- Shields the circuit board that runs a drone's pumps, yet leaves its plugs within reach.
- Datum: the board's centre, z = 0 on the metal plate behind it.
- Board: 180 x 44, from z = 6 to 7.6, on threaded M3 pillars at (±86, ±18). A rubber foot on the plate, 12 across and 6 high, props its middle at (0, -6).
- Eight sockets stand in a row at y = -12, between x = -77 and 77, up to 12 wide. Their plugs push in square to the board.
- A soft seal, 2 thick, lies on the board round the sockets and should be squeezed to 1.4.
- The pumps nearby may leak, and mist gets in from outside.
- 20,000 a year, no load but the screws.

The sockets must stay open to the outside while everything else on the board is closed off. So the cover is a shallow box with a well sunk through its roof round the socket row.

- The box measures 188 x 52 x 16.6 mm with 2 mm walls. It stands just off the metal plate and clears the board by 1.7 mm all round and by 7.4 mm above.
- The well is 159 x 14 mm inside. Its wall stops 1.4 mm above the board, so it squeezes the seal by 30 % and parts the sockets from the rest.
- Four 7 mm posts reach down to the board at its pillars. One screw through each clamps cover, board and pillar together, and the posts set the seal's squeeze.
- The rim ends 0.4 mm short of the plate, so that the posts land first. The board's thickness alone may be 0.16 mm out, so if rim and posts were to touch down together, one or the other would stand off, and leaks and mist would creep in under a bare rim. A bead of neutral-cure silicone, laid round the rim at assembly, fills the gap, which the board's tolerance leaves at 0.24 to 0.56 mm. To lift the cover off again, the bead must be cut.
- ASA moulds with these thin walls and stands damp. The outside drafts 2 degrees and the well 1, so two plain mould halves form it all.

The model, in FreeCAD:

```python
"""Spray cover."""

import FreeCAD as App
import Part
from FreeCAD import Vector
from math import radians, sqrt, tan

DRAFT = 1
BOTH = (1, -1)
SHEET = 2
FOAM_FITTED = 1.4
BOARD_T = 1.6
STANDOFF = 8
BOARDS = {"Spray board": (180, 44, 86, 18)}
UP = Vector(0, 0, 1)
DOWN = Vector(0, 0, -1)


def lean(height, angle=DRAFT):
    return height * tan(radians(angle))


def corners(x, y):
    return [(a * x, b * y) for a in BOTH for b in BOTH]


def pane(z, x0, x1, y0, y1, r):
    c = r * (1 - sqrt(0.5))

    def line(xa, ya, xb, yb):
        return Part.LineSegment(Vector(xa, ya, z), Vector(xb, yb, z)).toShape()

    def arc(xa, ya, xm, ym, xb, yb):
        return Part.Arc(Vector(xa, ya, z), Vector(xm, ym, z), Vector(xb, yb, z)).toShape()

    return Part.Wire([
        line(x0 + r, y0, x1 - r, y0),
        arc(x1 - r, y0, x1 - c, y0 + c, x1, y0 + r),
        line(x1, y0 + r, x1, y1 - r),
        arc(x1, y1 - r, x1 - c, y1 - c, x1 - r, y1),
        line(x1 - r, y1, x0 + r, y1),
        arc(x0 + r, y1, x0 + c, y1 - c, x0, y1 - r),
        line(x0, y1 - r, x0, y0 + r),
        arc(x0, y0 + r, x0 + c, y0 + c, x0 + r, y0),
    ])


def stack(rows):
    """A loft through rounded rectangles."""
    return Part.makeLoft([pane(*row) for row in rows], True, True)


def block(z0, z1, x0, x1, y0, y1, r, draft):
    less = lean(abs(z1 - z0), draft)
    return stack([(z0, x0, x1, y0, y1, r), (z1, x0 + less, x1 - less, y0 + less, y1 - less, r - less)])


def post(at, d, length, way=UP, draft=DRAFT):
    return Part.makeCone(d / 2, d / 2 - lean(length, draft), length, Vector(*at), way)


def pilot(at, d, depth, way=UP):
    """A cored hole that is d across halfway down."""
    return post(at, d + lean(depth, 0.6), depth, way, 0.6)


def board_holes(name, x=0, y=0):
    return [(x + a, y + b) for a, b in corners(*BOARDS[name][2:])]


SPRAY_ROW, SPRAY_COVER_H = -12, 17  # the line of the spray board's sockets
RIM_GAP = 0.4  # between rim and plate, filled with silicone, so that the posts land first

long, wide = (size / 2 + 4 for size in BOARDS["Spray board"][:2])
board_top = STANDOFF - SHEET + BOARD_T

cover = block(RIM_GAP, SPRAY_COVER_H, -long, long, -wide, wide, 5, 2)
cover = cover.cut(block(0, SPRAY_COVER_H - 2, 2 - long, long - 2, 2 - wide, wide - 2, 3, 2))
for x, y in board_holes("Spray board"):
    cover = cover.fuse(post((x, y, SPRAY_COVER_H - 1), 7, SPRAY_COVER_H - 1 - board_top, DOWN, DRAFT))
    cover = cover.cut(pilot((x, y, 0), 3.5, SPRAY_COVER_H))
cover = cover.fuse(block(SPRAY_COVER_H, board_top + FOAM_FITTED, -81.5, 81.5, SPRAY_ROW - 9, SPRAY_ROW + 9, 4, DRAFT)).removeSplitter()  # this well parts the sockets from the rest of the board
cover = cover.cut(block(SPRAY_COVER_H, board_top, -79.5, 79.5, SPRAY_ROW - 7, SPRAY_ROW + 7, 2, DRAFT))

result = cover.removeSplitter()
Part.show(result)
```
